A quadcopter's front and rear arms are long and can swing when a motor strikes something. This part ties them together on each side of the aircraft.

- Datum: middle of the aircraft, x to the side, y toward the tail; mm.
- It lies flat on an ear of each arm, held by M3 screws at (119.5, ±93.9) and (126.4, ±98.8).
- Motor wires run along the top of each arm, on a line through the motor at (164.7, ±138.2) that makes 35.5 degrees with x. They need 5 on each side of that line.
- Load: 51 N of push or pull along its length, when the aircraft tumbles on one motor.
- Used outdoors, and to be as light as the load allows.
- 20,000 a year.

A push is worse than a pull here, because the brace is a thin strip 193 mm long between its screws. With both ends clamped flat and 8.5 mm of width, phenolic laminate at 8 GPa buckles at 4 x pi^2 x E x I / L^2 = 162 N in 3 mm sheet. In 2 mm sheet it would be 48 N, below the 51 N asked. Sheet of 2.5 mm would bear 94 N, and is the lightest of the three that will do. Drawn in 3 mm, the part is a fifth heavier than that: before it is made, BRACE_T must come down to 2.5, and it is then routed from 2.5 mm sheet.

The middle stays 8.5 mm wide. Toward the ends the strip widens to about 16 mm, to take two screws side by side. Each end is cut parallel to its arm, 5.8 mm from the arm's middle line, which leaves the wires 0.8 mm more than they need.

A window in each widened end takes out weight. Its corners have 1.2 mm radii, which a 2 mm cutter can follow. The screw holes are 3.2 mm with a 0.3 mm chamfer on top.

The part in build123d (millimetres):

```python
"""Brace. The one at +x, which is right as seen from the front of the aircraft; z = 0 is its underside, on top of the arms."""

import math
from build123d import *

DIAGONAL, DIAGONAL_ANGLE = 430, 40
MOTOR_X = DIAGONAL / 2 * math.cos(math.radians(DIAGONAL_ANGLE))
MOTOR_Y = DIAGONAL / 2 * math.sin(math.radians(DIAGONAL_ANGLE))
ARM_ANGLE, ARM_W = 35.5, 12
BRACE_T = 3
M3_HOLE = 3.2
LEAD_IN = 0.3
EAR_U, EAR_V, EAR_PITCH = -58.3, -9.8, 8.5  # brace screws, along and across the arm from its motor
BRACE_IN, BRACE_WAIST, BRACE_END, BRACE_STRAIGHT = 115, 8.5, 17, 25
BRACE_WINDOW = [(8.4, 70.5), (11.2, 70.5), (13.5, 95), (7.7, 90.5)]


def outline(corners):
    """A face through corners (x, y, radius)."""
    with BuildSketch() as sketch:
        with BuildLine():
            FilletPolyline([c[:2] for c in corners], radius=[c[2] for c in corners], close=True)
        make_face()
    return sketch.sketch


def polar(radius, angle):
    return radius * math.cos(math.radians(angle)), radius * math.sin(math.radians(angle))


def on_frame(u, v):
    """A point of the rear right arm, in the frame."""
    (ux, uy), (vx, vy) = polar(u, ARM_ANGLE), polar(v, ARM_ANGLE + 90)
    return MOTOR_X + ux + vx, MOTOR_Y + uy + vy


def along_arm(x, v):
    """The point at x of the line that runs v beside the rear right arm's middle."""
    return on_frame((x - on_frame(0, v)[0]) / polar(1, ARM_ANGLE)[0], v)


EAR_SCREWS = [(EAR_U + k * EAR_PITCH / 2, EAR_V) for k in (-1, 1)]


def lead_in(diameter):
    """The sizes of a through hole with a chamfered mouth."""
    return diameter / 2, diameter / 2 + LEAD_IN, None, 90


def mouths(points, z, down=False):
    """Places on the face at that height, which looks up or down."""
    return [Location((*p, z), (180 * down, 0, 0)) for p in points]


lap = -ARM_W / 2 + 0.2
half = [(*along_arm(BRACE_IN, lap), 3), (*along_arm(BRACE_IN + BRACE_END, lap), 3), (BRACE_IN + BRACE_WAIST, BRACE_STRAIGHT, 100)]
with BuildPart() as brace:
    with BuildSketch():
        add(outline(half + [(x, -y, r) for x, y, r in reversed(half)]))
        for end in (-1, 1):
            with BuildLine():
                FilletPolyline([(BRACE_IN + x, y * end) for x, y in BRACE_WINDOW], radius=1.2, close=True)
            make_face(mode=Mode.SUBTRACT)
    extrude(amount=BRACE_T)
    with Locations(mouths([(x, y * end) for x, y in (on_frame(*p) for p in EAR_SCREWS) for end in (-1, 1)], BRACE_T)):
        CounterSinkHole(*lead_in(M3_HOLE))

result = brace.part
```
